Release lever and pull handle of a pluggable transceiver. In mm from its pivot axis and the module's centreline (x).
- Pins 2.0 in diameter, both pointing to +x: one from x 5.0 to a clip at 6.0, 4.0 across and 0.4 thick, one from x -5.45 to -4.45. They stand on lugs 1.2 thick, which run from the nose to 1.1 ahead of the axis and end 1.1 above it; the upper front corner is rounded 1.1 on the +x lug, 0.3 on the other.
- Upright, it frames a plug 11.68 wide, from 2.55 to 9.15 above the axis. The plug's 6.3 wide clip passes above. A plug in place must block the swing.
- Nose: front face 2.2 behind, top 11.5 above. Two blocks at x ±3.25 to ±5.7, 9.4 to 10.6 above, front 0.3 ahead; their outer sides carry pips 0.21 proud, 0.75 behind.
- Latch tongue, x -2.55 to -1.05, top 0.6 below the axis: push it down 1.2 or more in 90° of forward swing. Its raised end, 1.45 to 2.35 ahead, rests 0.1 below the axis.
- Stop face 0.3 below the axis, 0.75 to 2.2 behind, x -0.65 to 1.5. It is the underside of a nib that ends 1.05 above the axis.
- Click open below 10 N; bear 20 N at the end when open.
- Stay within x ±7.1. 200,000 a year.

Between the plug and the ±7.1 limit there is 1.26 mm a side for arm, play and clearance. The arms are therefore 0.8 mm thick, and they must also act as the detent's springs. A pip inside each arm passes the nose's pip by springing out 0.12 mm. Over 7.9 mm that means 3 x 200,000 x 0.8 x 0.12 / (2 x 7.9²) = 460 MPa. I choose 420 stainless, injection moulded as metal powder and hardened, then coloured brass. Moulding also gives the cam and eyes in the same piece.

The U is 13.6 mm wide. Two finger lugs at its top sit above the plug and leave 7.1 mm between them for the clip; they strike the plug if someone swings the bail too early.

The cam reaches 2.05 mm from the axis and pushes the tongue down about 1.45 mm. Its flat back meets the stop face at 90°.

Both eyes are open toward the same side, so the bail slides onto the pins in one move. The pin at -x ends at x -4.45, so if the bore stopped with its eye, at x -4.5, the pin would strike the cam 0.05 mm before the bail is in place. That bore therefore runs 0.2 mm on into the cam, to x -4.3, and leaves the pin's end 0.15 mm free. The lower bar is relieved round the clip, and a small gusset carries the arm over it.

The model, in FreeCAD:

```python
"""Bail."""

import math

import FreeCAD as App
import Part
from FreeCAD import Vector

NOSE_H = 13.2
BROW_L = 2.5
BROW_Z = 12.3
GAP = 0.05
LUG_XS = (3.8, -6.65)
LUG_T = 1.2
PIVOT_Y = -2.2
PIVOT_Z = 1.7
BAIL_W, ARM_T, BAIL_BACK, ARM_NECK, BAR_FRONT = 13.6, 0.8, 1.95, -0.5, -1.4
BAR_UNDER, BAR_STEP, BAR_TOP = 1.2, 1.6, 2.15
GUSSET_W, GUSSET_H, GUSSET_Y = 1.2, 0.4, -1.1  # carries the near arm over the E-clip
GRIP_W, GRIP_H, GRIP_Y = 3.25, 2, (-1.95, -BROW_L - PIVOT_Y)
EYE_R, EYE_T, BORE_D, RELIEF_R = 1.7, 0.85, 2.1, 2.2
BORE_END = -4.3  # the far eye's bore runs on into the cam, clear of its pin
CAM_X, CAM_BACK, CAM_NOSE, NOTCH_X, NOTCH_Z = 1.2, -0.3, -2.05, (-4.5, -0.65), -0.1
PIP_R = 0.8
PIP_H = 0.21
PIP_Y = -0.85
EYE_X, CHEEK_X = LUG_XS[0] + LUG_T + GAP, LUG_XS[1] + LUG_T + 3 * GAP


def block(x0, x1, y0, y1, z0, z1):
    """A box between three pairs of limits."""
    return Part.makeBox(x1 - x0, y1 - y0, z1 - z0, Vector(x0, y0, z0))


def rod(x, radius, length):
    """A cylinder about the pivot axis, from x along +x."""
    return Part.makeCylinder(radius, length, Vector(x, 0, 0), Vector(1, 0, 0))


def prism(points, direction):
    """A closed polygon extruded along a vector."""
    return Part.Face(Part.makePolygon(points + points[:1])).extrude(direction)


top, inner = NOSE_H - PIVOT_Z, BAIL_W / 2 - ARM_T

# Arms with their finger lugs
arm = prism(
    [Vector(inner, y, z) for y, z in (
        (BAR_FRONT, BAR_STEP), (BAIL_BACK, BAR_STEP), (BAIL_BACK, top), (GRIP_Y[0], top),
        (GRIP_Y[0], top - GRIP_H), (ARM_NECK, top - GRIP_H), (BAR_FRONT, BAR_TOP),
    )],
    Vector(ARM_T, 0, 0),
)
arm = arm.fuse(block(BAIL_W / 2 - GRIP_W, BAIL_W / 2, *GRIP_Y, top - GRIP_H, top)).removeSplitter()
front = min(arm.Faces, key=lambda f: f.CenterOfMass.y)
arm = arm.makeFillet(0.1, front.Edges)

# Detent pip on the inside of each arm
pip_y = PIP_Y - PIVOT_Y
pip_half = math.sqrt(PIP_R**2 - (PIP_R - PIP_H) ** 2)
pip_z = top - GRIP_H
pip_start = Vector(inner, pip_y - pip_half, pip_z)
pip_end = Vector(inner, pip_y + pip_half, pip_z)
pip = Part.Face(Part.Wire([
    Part.Arc(pip_start, Vector(inner - PIP_H, pip_y, pip_z), pip_end).toShape(),
    Part.LineSegment(pip_end, pip_start).toShape(),
])).extrude(Vector(0, 0, GRIP_H - NOSE_H + BROW_Z))
arm = arm.fuse(pip)
bail = arm.fuse(arm.mirror(Vector(0, 0, 0), Vector(1, 0, 0)))

# Lower bar, stepped over the far lug and relieved for the E-clip
gusset = prism(
    [
        Vector(inner - GUSSET_W, GUSSET_Y, BAR_TOP),
        Vector(inner, GUSSET_Y, BAR_TOP),
        Vector(inner, GUSSET_Y, BAR_TOP + GUSSET_H),
    ],
    Vector(0, BAIL_BACK - GUSSET_Y, 0),
)
relief_x = EYE_X + EYE_T
bail = bail.multiFuse([
    block(-inner, inner, BAR_FRONT, BAIL_BACK, BAR_STEP, BAR_TOP),
    block(CHEEK_X, BAIL_W / 2, BAR_FRONT, BAIL_BACK, BAR_UNDER, BAR_STEP),
    gusset,
]).removeSplitter()
bail = bail.cut(rod(relief_x, RELIEF_R, BAIL_W / 2 - relief_x))
bail = bail.cut(block(relief_x, BAIL_W / 2, BAR_FRONT, 0, 0, EYE_R))

# Cam boss, notched for the rocker's tongue
cam_r = CAM_BACK - CAM_NOSE
heel = Vector(CHEEK_X, CAM_BACK, -EYE_R)
nose = Vector(CHEEK_X, CAM_NOSE, 0)
brow = Vector(CHEEK_X, BAR_FRONT, BAR_UNDER)

# Lower arc, bulging down and forward
chord = nose - heel
sagitta = cam_r - math.sqrt(cam_r**2 - (chord.Length / 2) ** 2)
bulge = Vector(0, -chord.z, chord.y) * (sagitta / chord.Length)
lower = Part.Arc(heel, (heel + nose) * 0.5 + bulge, nose).toShape()

# Upper arc, leaving the nose tangent to the lower one
tangent = lower.tangentAt(lower.LastParameter)
chord = brow - nose
along = chord * (1 / chord.Length)
middle = nose + (tangent + along) * (chord.Length / 2 / (1 + tangent.dot(along)))
upper = Part.Arc(nose, middle, brow).toShape()

back = Part.makePolygon([brow, Vector(CHEEK_X, CAM_BACK, BAR_UNDER), heel])
cam = Part.Face(Part.Wire([lower, upper] + back.Edges)).extrude(Vector(CAM_X - CHEEK_X, 0, 0))
bail = bail.fuse(cam).cut(block(*NOTCH_X, -3, 0, -EYE_R, NOTCH_Z))

# The two eyes
for x, thick, depth in ((EYE_X, EYE_T, EYE_T), (CHEEK_X, NOTCH_X[0] - CHEEK_X, BORE_END - CHEEK_X)):
    bail = bail.fuse(rod(x, EYE_R, thick))
    bail = bail.cut(rod(x, BORE_D / 2, depth))

result = bail.removeSplitter()
Part.show(result)
```
